Tail light cover for a racing quadcopter, which also keeps the battery lead away from the propellers. Datum: underside of the frame plate, on the centreline, at the lamp board's rear face; x right, y forward.

- The lamp board, 40 × 10 × 1 mm, stands upright from y = 0 to 1, between 0.4 and 10.4 mm below the plate. Its lamps shine backward through your part.
- A socket with its plug, 4 mm wide and 2.9 mm high, sticks out 6.3 mm from the middle of the board's front face. It is soldered on before the board goes in.
- The plate has M3 threads at (±17.5, 8.5) and ends at y = −8.5.
- The battery lead, two 3.3 mm wires, comes up behind the plate and over to a connector at x = −10. Hold it at x = 10, so that its loop stays in the middle. The owner fits and frees it by hand.

Used outdoors, with knocks from tail-first landings. 3,000 a year.

Light must pass, knocks must not crack it, and it has to hold a board and a lead. One moulding in clear polycarbonate can do all of this, so long as its inside corners are rounded.

It is a trough, 44 × 8.5 mm at the rim, open upward against the plate, with 1.5 mm walls. Draft is 1° outside and 0.5° on the core. The floor's edges are rounded 0.75 mm inside and 2.25 mm outside, which keeps the wall even and leaves no sharp notch there.

Two ribs with a slot 1.4 mm wide at the rim guide the 1 mm board. The front wall has a notch open to the rim, so the board drops in with its socket on. Its sides lean 4°, so that the mould's halves can shut against each other there.

Two ears, 2 mm thick, take the screws.

The clip reaches back past the plate. Its two 3.1 mm seats grip the 3.3 mm wires behind 2.3 mm throats. They open to the rear, so the lead's forward pull keeps it seated.

Polycarbonate cracks from sharp inside corners when knocked. So the ears and the clip meet the walls with a radius of 0.75 mm, both underneath and up their sides; their lower edges are rounded 0.5 mm, so that it runs round them without a break. The feet of the ribs' slots have a radius of 0.3 mm. The board rides up on these, by 0.1 mm in the middle of the slot and by 0.33 mm at most, for which the 0.4 mm above it leaves room.

CAD program (FreeCAD, mm):

```python
"""LED lens. Its floor's edges are rounded with half the wall inside and with one wall more outside.

The part's origin is the brief's datum. The y values in LED_Y, LED_SCREW, CLIP_Y and XT60_AT count from the middle of the craft, 79 mm further forward.
"""

import math
import FreeCAD as App
import Part
from FreeCAD import Vector

THIN_BOARD = 1
M3_HOLE = 3.2
XT60_AT = (-10, -78)
LED_Y, LED_BOARD_L, LED_BOARD_H, LENS_WALL, LENS_DRAFT = -79, 40, 10, 1.5, 1
LED_LENS_L = 44
LED_LENS_W = 8.5
LED_SCREW = (17.5, -70.5)
LED_EAR_T = 2
LENS_CORNER_R, LENS_INSIDE_R, CORE_DRAFT = 2.5, LENS_WALL / 2, 0.5
LENS_RIB_X, LENS_RIB_T, LENS_RIB_R, LED_SLOT_W = LED_BOARD_L / 2 - 1.7, 1.1, 0.4, THIN_BOARD + 0.4
LENS_EDGE_R, SLOT_FOOT_R, SLOT_FOOT_H = 0.5, 0.3, 0.03  # lower edges of the ears and the clip; feet of the ribs' slots, a hair above the floor to end cleanly on the ribs' own radius
LENS_NOTCH_W, LENS_NOTCH_H, SHUT_OFF = 7.2, 8.5, 4  # way for the board's socket: width at its foot, depth, and lean of its sides
CLIP_Y, CLIP_PITCH, CLIP_SEAT, CLIP_THROAT, CLIP_SIZE = -90.3, 5, 3.1, 2.3, (12, 2.5)  # each seat grips one 3.3 wire; width and thickness
CLIP_X = -XT60_AT[0]  # opposite the XT60, so that the lead's loop stands midway between the rear propellers
SIDES = (1, -1)


def tan(degrees):
    return math.tan(math.radians(degrees))


def rounded_outline(corners):
    """A face through corners x, y, each rounded to its radius."""
    points = [Vector(x, y, 0) for x, y, _ in corners]
    rounds = []
    for i, corner in enumerate(points):
        radius = corners[i][2]
        back = (points[i - 1] - corner).normalize()
        ahead = (points[(i + 1) % len(points)] - corner).normalize()
        half_angle = back.getAngle(ahead) / 2
        setback = radius / math.tan(half_angle)
        middle = corner + (back + ahead).normalize() * (radius / math.sin(half_angle) - radius)
        rounds.append((corner + back * setback, middle, corner + ahead * setback))
    edges = []
    for i, (start, middle, end) in enumerate(rounds):
        edges.append(Part.LineSegment(rounds[i - 1][2], start).toShape())
        if corners[i][2]:
            edges.append(Part.Arc(start, middle, end).toShape())
    return Part.Face(Part.Wire(edges))


def symmetric(half):
    return rounded_outline(half + [(-x, y, radius) for x, y, radius in reversed(half)])


def drafted_block(length, width, radius, depth, draft):
    """A rounded rectangle taken down to depth, its sides leaning inwards by draft."""
    inset = depth * tan(draft)
    foot_radius = radius - inset if radius else 0
    top = symmetric([(length / 2, width / 2, radius), (length / 2, -width / 2, radius)])
    foot = symmetric([(length / 2 - inset, width / 2 - inset, foot_radius), (length / 2 - inset, -width / 2 + inset, foot_radius)])
    return Part.makeLoft([top.OuterWire, foot.OuterWire.translated(Vector(0, 0, -depth))], True, True)


def edges_at(shape, z):
    return [e for e in shape.Edges if abs(e.CenterOfMass.z - z) < 0.01]


LED_DEPTH = LED_BOARD_H + 0.4
LED_EAR_Y = LED_SCREW[1] - LED_Y


def lens_ear():
    """An ear about x = 0."""
    ear = symmetric([(4, LED_EAR_Y + 4, 3.5), (4, LED_LENS_W / 2 - LENS_WALL, 0)]).extrude(Vector(0, 0, -LED_EAR_T))
    return ear.makeFillet(LENS_EDGE_R, [e for e in edges_at(ear, -LED_EAR_T) if abs(abs(e.CenterOfMass.x) - 4) < 0.01])


def wire_clip():
    """The clip about x = 0."""
    half_width, thickness = CLIP_SIZE[0] / 2, CLIP_SIZE[1]
    clip = symmetric([(half_width, 1.4 - LED_LENS_W / 2, 0), (half_width, CLIP_Y - LED_Y - CLIP_SEAT, 1)]).extrude(Vector(0, 0, -thickness))
    # the wires go in from behind, and their own pull keeps them there
    mouth = -math.sqrt(CLIP_SEAT ** 2 - CLIP_THROAT ** 2) / 2
    throat = Part.makePolygon([
        Vector(-CLIP_THROAT / 2, mouth, 0), Vector(-CLIP_THROAT / 2, -2, 0), Vector(-CLIP_SEAT / 2 - 0.3, -3.5, 0),
        Vector(CLIP_SEAT / 2 + 0.3, -3.5, 0), Vector(CLIP_THROAT / 2, -2, 0), Vector(CLIP_THROAT / 2, mouth, 0)])
    arc = Part.Arc(Vector(CLIP_THROAT / 2, mouth, 0), Vector(0, CLIP_SEAT / 2, 0), Vector(-CLIP_THROAT / 2, mouth, 0)).toShape()
    seat = Part.Face(Part.Wire(throat.Edges + [arc])).extrude(Vector(0, 0, -thickness))
    for side in SIDES:
        clip = clip.cut(seat.translated(Vector(side * CLIP_PITCH / 2, CLIP_Y - LED_Y, 0)))
    return clip.makeFillet(LENS_EDGE_R, [e for e in edges_at(clip, -thickness) if abs(abs(e.CenterOfMass.x) - half_width) < 0.01])


def led_lens_outside():
    depth = LED_DEPTH + LENS_WALL
    lens = drafted_block(LED_LENS_L, LED_LENS_W, LENS_CORNER_R, depth, LENS_DRAFT)
    lens = lens.makeFillet(LENS_INSIDE_R + LENS_WALL, edges_at(lens, -depth))
    ear = lens_ear()
    for side in SIDES:
        lens = lens.fuse(ear.translated(Vector(side * LED_SCREW[0], 0, 0)))
    lens = lens.fuse(wire_clip().translated(Vector(CLIP_X, 0, 0))).removeSplitter()
    for drop in (LED_EAR_T, CLIP_SIZE[1]):  # the roots of the ears and of the clip; past their rounded edges the radius runs on up their sides
        lens = lens.makeFillet(LENS_INSIDE_R, [e for e in edges_at(lens, -drop) if abs(e.CenterOfMass.y) < LED_LENS_W / 2])
    return lens


def lens_notch():
    """In the front wall, in x and z."""
    foot, rim = LENS_NOTCH_W / 2, LENS_NOTCH_W / 2 + LENS_NOTCH_H * tan(SHUT_OFF)
    notch = symmetric([(rim, 0, 0), (foot, -LENS_NOTCH_H, LENS_INSIDE_R)])
    notch = notch.rotated(Vector(0, 0, 0), Vector(1, 0, 0), 90)
    return notch.translated(Vector(0, LED_LENS_W / 2 - 2, 0)).extrude(Vector(0, 4, 0))


room = drafted_block(LED_LENS_L - 2 * LENS_WALL, LED_LENS_W - 2 * LENS_WALL, LENS_CORNER_R - LENS_WALL, LED_DEPTH, CORE_DRAFT)
room = room.makeFillet(LENS_INSIDE_R, edges_at(room, -LED_DEPTH))
rib = drafted_block(LENS_RIB_T, LED_LENS_W, 0, LED_DEPTH, -CORE_DRAFT)  # ribs, slotted to guide the board
for side in SIDES:
    room = room.cut(rib.translated(Vector(side * LENS_RIB_X, 0, 0)))
rib_edges = [e for e in room.Edges
             if e.CenterOfMass.z < -1 and abs(abs(e.CenterOfMass.x) - LENS_RIB_X) < LENS_RIB_T / 2 + 0.15]
room = room.makeFillet(LENS_RIB_R, rib_edges)

slot_depth = LED_DEPTH - SLOT_FOOT_H
slot = drafted_block(LED_BOARD_L - 1, LED_SLOT_W, 0, slot_depth, CORE_DRAFT)
slot = slot.makeFillet(SLOT_FOOT_R, [e for e in edges_at(slot, -slot_depth) if abs(e.CenterOfMass.x) < 1])
room = room.fuse(slot.translated(Vector(0, THIN_BOARD / 2, 0))).removeSplitter()

lens = led_lens_outside().cut(room).cut(lens_notch())
for side in SIDES:
    lens = lens.cut(Part.makeCylinder(M3_HOLE / 2, LED_EAR_T + 2, Vector(side * LED_SCREW[0], LED_EAR_Y, -LED_EAR_T - 1)))

result = lens.removeSplitter()
Part.show(result)
```
